This wheel drives the ball screw of an actuator that lowers a bus charger.
- Its pinion has 21 teeth of module 1.5, straight, 20°, 17 mm wide. The shafts are 78 mm apart.
- The screw's end is 12 mm in diameter, with a 4 × 4 × 16 key. A circlip and a bearing nut, 27 mm apart, hold the wheel between them.
- The pocket in the gear housing is 133 mm in diameter.
- The screw has 5 mm lead and pushes with up to 9 kN, at up to 760 rpm.
- When the power fails, springs drive the wheel backwards, so it must run freely.
- Greased and sealed, -30 to +50 °C, 400,000 charges.
- 300 a year.

The shaft distance fixes the count: 2 × 78 / 1.5 - 21 = 83 teeth. The tips then measure 127.5 mm and clear the pocket by almost 3 mm.

At 9 kN the screw needs about 8 Nm, which is only 130 N at the teeth. Wear counts for more than strength here, so I take 16MnCr5, hob the teeth and case-harden them. Each tooth is cut 0.15 mm thin, which leaves play to stay free in the cold.

The toothed rim is 15 mm wide, 2 mm less than the pinion. A hub 24 mm in diameter brings the length to 27 mm and fills the space between circlip and nut. The keyway is broached before hardening, and the 12 mm bore is ground afterwards, because hardening distorts it.

The model, in FreeCAD:

```python
"""Gear wheel."""

import FreeCAD as App
import Part
from FreeCAD import Vector
from math import acos, cos, degrees, radians, sin, tan

MODULE = 1.5
WHEEL_TEETH = 83
BACKLASH = 0.15
GEAR_FACE = 17
GEAR_HUB = 10
GEAR_BORE = 12
KEY = (4, 16, 1.8)
KEYWAY = KEY[0] + 0.05  # D10


def polar(r, angle):
    return Vector(r * cos(radians(angle)), r * sin(radians(angle)), 0)


def teeth(count):
    """Involute teeth, 20 degrees, with one tooth centred on +x."""
    pitch = MODULE * count / 2
    base, tip, root = pitch * cos(radians(20)), pitch + MODULE, pitch - 1.25 * MODULE
    involute = lambda r: degrees(tan(acos(base / r)) - acos(base / r))
    half = lambda r: 90 / count - degrees(BACKLASH / 2 / pitch) + involute(pitch) - involute(max(r, base))
    radii = [root + (tip - root) * k / 5 for k in range(6)]

    def spline(points):
        curve = Part.BSplineCurve()
        curve.interpolate(points)
        return curve.toShape()

    outline = []
    for k in range(count):
        middle, following = 360 * k / count, 360 * (k + 1) / count
        outline += [
            spline([polar(r, middle - half(r)) for r in radii]),
            Part.Arc(polar(tip, middle - half(tip)), polar(tip, middle), polar(tip, middle + half(tip))).toShape(),
            spline([polar(r, middle + half(r)) for r in reversed(radii)]),
            Part.Arc(polar(root, middle + half(root)), polar(root, (middle + following) / 2), polar(root, following - half(root))).toShape(),
        ]
    return Part.Face(Part.Wire(outline))


width, length = GEAR_FACE - 2, GEAR_FACE + GEAR_HUB
wheel = teeth(WHEEL_TEETH).extrude(Vector(0, 0, width))
hub = Part.makeCylinder(24 / 2, length - width, Vector(0, 0, width))
wheel = wheel.fuse(hub).removeSplitter()
wheel = wheel.cut(Part.makeCylinder(GEAR_BORE / 2, length))
wheel = wheel.cut(Part.makeBox(GEAR_BORE / 2 + KEY[2], KEYWAY, length, Vector(0, -KEYWAY / 2, 0)))  # keyway DIN 6885

result = wheel
Part.show(result)
```
